Tooling of up to 50 kg, with 50 N m of roll or 1,388 N of thrust, is screwed with M5 from above to the moving table of a linear axis, at most 130 wide and with its top at most 85 above the bed (z 0). The table sits on a saddle, 66 wide, at z 55.5, with M5 threads at x ±21, y -20, 7 and 34, and two 4 mm dowels at x ±28, y 20.5. A fixed cover runs right through it along y: 88 wide, 1.5 thick, skirts down to z 53, sides up to z 67, crown at z 71, inner ribs down to z 63.5. Fixed walls also pass below, out to x ±36.5 and up to z 54, beside ledges at z 40. A sensor flag needs two M3 threads, 20 apart, in the left side. Chips fall on it; 1,000 are made a year.

A fixed cover through a moving part means a closed slot along its whole length, which a hollow 6063-T6 extrusion gives in one piece. It is cut to 107 long; then the seat is milled, and two tooling pads parallel to it.

The slot leaves 1.2 to 1.3 beside the skirts and 1.5 above the crown. The deck below it ends at z 62, under the cover's ribs. Fixing screws go in through six 10 mm holes in the bridge, and their heads stay just below the deck's top.

Tooling loads pass from the pads, under the skirts and up through legs 3.3 thick. Payload and roll put 245 + 50,000/105 = 721 N on one side, 12.85 from the leg's middle. Even without help from the bridge that is 6 × 9,270 / (107 × 3.3²) = 48 MPa.

Ten M5 threads stand in two rows 105 apart. The table is 115 wide, with its top at z 77. One dowel has a round hole, the other a slot.

The model, in FreeCAD:

```python
"""Table."""

import FreeCAD as App
import Part
from FreeCAD import Vector

EDGE = 0.3
CLEAR = {3: 3.4, 4: 4.5, 5: 5.5}
DOWEL_D = 4
DOWEL_SLOT_L = 4.6  # the left dowel of a pair enters a round hole, the right one a slot, H7 wide, that points at it


def both(x, *others):
    """A left and a right place for each of the other coordinates."""
    return [(side * x, other) for other in others for side in (-1, 1)]


# A tap is (d, pitch, thread, drilled), with the depths of thread and core hole.
TABLE_W, TABLE_L, TABLE_Z, TABLE_LOW_Z, TABLE_PAD_X, BRIDGE_Z = 115, 107, 77, 45, 47, 75.5
TABLE_SEAT_Z, TABLE_SEAT_X, DECK_Z = 55.5, 38, 62
PASS_X, PASS_LOW_Z, PASS_EDGE_Z, PASS_CROWN_Z = (41.3, 45.3), 49, 70.5, 72.5  # the cover's way through
TOOL_HOLES, TOOL_TAP = both(52.5, -48, -30, 0, 30, 48), (5, 0.8, 12, 15)
ACCESS_HOLES, ACCESS_D, DECK_SEAT_Z = both(21, -20, 7, 34), 10, 59
TABLE_DOWELS = both(28, 20.5)
FLAG_HOLES, FLAG_TAP = [(y, 52) for y in (-10, 10)], (3, 0.5, 7, 8.5)  # (y, z) in the left side, for the sensors' flag


def on_top(places, z):
    return [App.Placement(Vector(x, y, z), App.Rotation()) for x, y in places]


def on_bottom(places, z):
    return [App.Placement(Vector(x, y, z), App.Rotation(Vector(1, 0, 0), 180)) for x, y in places]


def on_left(places, x):
    return [App.Placement(Vector(x, y, z), App.Rotation(Vector(0, 1, 0), -90)) for y, z in places]


def polygon_face(points):
    return Part.Face(Part.makePolygon(points + points[:1]))


def turned(outline):
    """A solid of revolution from (radius, length) corners, about z."""
    profile = polygon_face([Vector(r, 0, z) for r, z in outline])
    return profile.revolve(Vector(0, 0, 0), Vector(0, 0, 1), 360)


def bore(d, depth, mouth=0):
    """A flat-bottomed hole down from z = 0, with a chamfered mouth."""
    rim = [(d / 2 + mouth, 0), (d / 2, -mouth)] if mouth else [(d / 2, 0)]
    return turned([(0, 0), *rim, (d / 2, -depth), (0, -depth)])


def stepped(d, depth, core, drilled):
    """A tapped hole with the drilled hole that goes on below it."""
    return turned([(0, 0), (d / 2 + EDGE, 0), (d / 2, -EDGE), (d / 2, -depth), (core / 2, -depth), (core / 2, -drilled), (0, -drilled)])


def tapped(tap):
    d, pitch, thread, drilled = tap
    return stepped(d, thread, d - pitch, drilled)


def dowel_slot(depth):
    """A slot along x, as wide as a dowel, with a chamfered mouth."""
    r = DOWEL_D / 2
    x = (DOWEL_SLOT_L - DOWEL_D) / 2
    half = [(r + EDGE, 0), (r, -EDGE), (r, -depth)]
    section = half + [(-y, z) for y, z in reversed(half)]
    middle = polygon_face([Vector(-x, y, z) for y, z in section]).extrude(Vector(2 * x, 0, 0))
    profile = polygon_face([Vector(x, -y, z) for y, z in [(0, 0), *half, (0, -depth)]])
    right = profile.revolve(Vector(x, 0, 0), Vector(0, 0, 1), 180)
    left = right.rotated(Vector(0, 0, 0), Vector(0, 0, 1), 180)
    return middle.multiFuse([right, left]).removeSplitter()


def sink(part, tool, places):
    """The part without a tool's shape at each place."""
    return part.cut([tool.transformed(place.toMatrix()) for place in places])


def mirrored(half):
    """A whole outline from the corners of its right half."""
    return half + [(-x, z) for x, z in reversed(half) if x]


def corners(part, *places):
    """The edges along y at these places, right and left."""
    found = []
    for edge in part.Edges:
        c = edge.CenterOfMass
        if abs(c.y) < 1e-4 and any(abs(abs(c.x) - x) + abs(c.z - z) < 1e-4 for x, z in places):
            found.append(edge)
    return found


def table_extrusion():
    """The table's hollow extrusion."""
    side = TABLE_W / 2
    y = -TABLE_L / 2
    length = Vector(0, TABLE_L, 0)
    outline = mirrored([
        (TABLE_SEAT_X, TABLE_SEAT_Z), (TABLE_SEAT_X, TABLE_LOW_Z), (side, TABLE_LOW_Z), (side, TABLE_Z),
        (TABLE_PAD_X, TABLE_Z), (TABLE_PAD_X, BRIDGE_Z)])
    body = polygon_face([Vector(x, y, z) for x, z in outline]).extrude(length)

    # The cover's way runs over the deck and down both sides of it, under an arched top.
    way = [Vector(x, y, z) for x, z in mirrored([
        (PASS_X[1], PASS_EDGE_Z), (PASS_X[1], PASS_LOW_Z), (PASS_X[0], PASS_LOW_Z), (PASS_X[0], DECK_Z)])]
    crown = Part.Arc(way[-1], Vector(0, y, PASS_CROWN_Z), way[0]).toShape()
    passage = Part.Face(Part.Wire(Part.makePolygon(way).Edges + [crown])).extrude(length)
    body = body.cut(passage)

    body = body.makeFillet(1.5, corners(body, (PASS_X[0], PASS_LOW_Z), (PASS_X[1], PASS_LOW_Z), (PASS_X[0], DECK_Z)))
    return body.makeFillet(1, corners(body, (PASS_X[1], PASS_EDGE_Z), (side, TABLE_LOW_Z), (TABLE_SEAT_X, TABLE_LOW_Z)))


table = table_extrusion()
table = sink(table, tapped(TOOL_TAP), on_top(TOOL_HOLES, TABLE_Z))
# The table's own screws go in through its bridge, and their heads lie below the cover's way.
table = sink(table, bore(ACCESS_D, BRIDGE_Z - DECK_SEAT_Z, EDGE), on_top(ACCESS_HOLES, BRIDGE_Z))
table = sink(table, bore(CLEAR[5], DECK_Z - TABLE_SEAT_Z), on_top(ACCESS_HOLES, DECK_Z))
deck = DECK_Z - TABLE_SEAT_Z
table = sink(table, bore(DOWEL_D, deck, EDGE), on_bottom(TABLE_DOWELS[:1], TABLE_SEAT_Z))
table = sink(table, dowel_slot(deck), on_bottom(TABLE_DOWELS[1:], TABLE_SEAT_Z))
table = sink(table, tapped(FLAG_TAP), on_left(FLAG_HOLES, -TABLE_W / 2))

result = table
Part.show(result)
```
